Forty times a year, a robot's rope hoist needs the gear that drives its sheave. The pinion has 17 teeth of module 2.5 and 20° pressure angle, on an axis 106.25 mm from the sheave's. Its teeth lie 1 to 23 mm in front of the sheave's flat face. On that face stands a round register of 75.95 mm, 22 mm long, and round it are six M8 threads on a 110 mm circle. A fixed wall begins 24 mm from the face. In normal work the gear passes 225 N m, and 372 N m if one hoist must hold the whole machine. It turns at 18 rpm, both ways, in grease.

The centre distance asks for 2 × 106.25 / 2.5 = 85 teeth in all, so this gear has 68 and the ratio is 4:1. The gear is 22 mm wide, which leaves 2 mm to the wall.

At 372 N m the tooth force is 372 / 0.085 = 4.4 kN. Over the 21 mm that really mesh, and with a form factor of 0.43, root bending is 4.4 kN / (21 × 2.5 × 0.43), about 195 MPa. At this slow speed grease films are thin, so I want hard flanks: 16MnCr5, turned, hobbed and case-hardened. The teeth are thinned by 0.15 mm for backlash.

The bore is ground to 76 mm after hardening, so the register centres the teeth. The six screws carry the torque at 55 mm radius, 1.1 kN each. Their heads are countersunk, because the wall leaves no room for anything proud of the face.

The part in CadQuery (millimetres):

```python
"""Sheave gear."""

import math
import cadquery as cq

CLEAR = {3: 3.4, 4: 4.5, 5: 5.5, 6: 6.6, 8: 9, 10: 11, 12: 13}
MODULE = 2.5
GEAR_TEETH = 68
GEAR_W = 22
BACKLASH = 0.15
HUB_D = 76
GEAR_CIRCLE = 110


def polar(radius, angle):
    return (radius * math.cos(math.radians(angle)), radius * math.sin(math.radians(angle)))


def gear_face(teeth, backlash, addendum=MODULE):
    """Involute teeth of 20 degrees, the first on +x."""
    pitch = MODULE * teeth / 2
    base, tip, root = pitch * math.cos(math.radians(20)), pitch + addendum, pitch - 1.25 * MODULE

    def involute(r):
        a = math.acos(base / r)
        return math.tan(a) - a

    def half(r):
        return math.degrees(math.pi / (2 * teeth) - backlash / (2 * pitch) + involute(pitch) - involute(r))

    middle = (root + tip) / 2
    step = 360 / teeth
    face = cq.Workplane("XY").moveTo(*polar(root, -half(root)))
    for k in range(teeth):
        mid = k * step
        face = (
            face.threePointArc(polar(middle, mid - half(middle)), polar(tip, mid - half(tip)))
            .threePointArc(polar(tip, mid), polar(tip, mid + half(tip)))
            .threePointArc(polar(middle, mid + half(middle)), polar(root, mid + half(root)))
            .threePointArc(polar(root, mid + step / 2), polar(root, mid + step - half(root)))
        )
    return face.close()


GEAR_SCREWS = [polar(GEAR_CIRCLE / 2, 60 * k) for k in range(6)]
GEAR_SINK_D = 17.92

gear = (
    gear_face(GEAR_TEETH, BACKLASH)
    .extrude(GEAR_W)
    .faces(">Z")
    .workplane(origin=(0, 0, GEAR_W))
    .hole(HUB_D)
    .pushPoints(GEAR_SCREWS)
    .cskHole(CLEAR[8], GEAR_SINK_D, 90)
)

result = gear
```
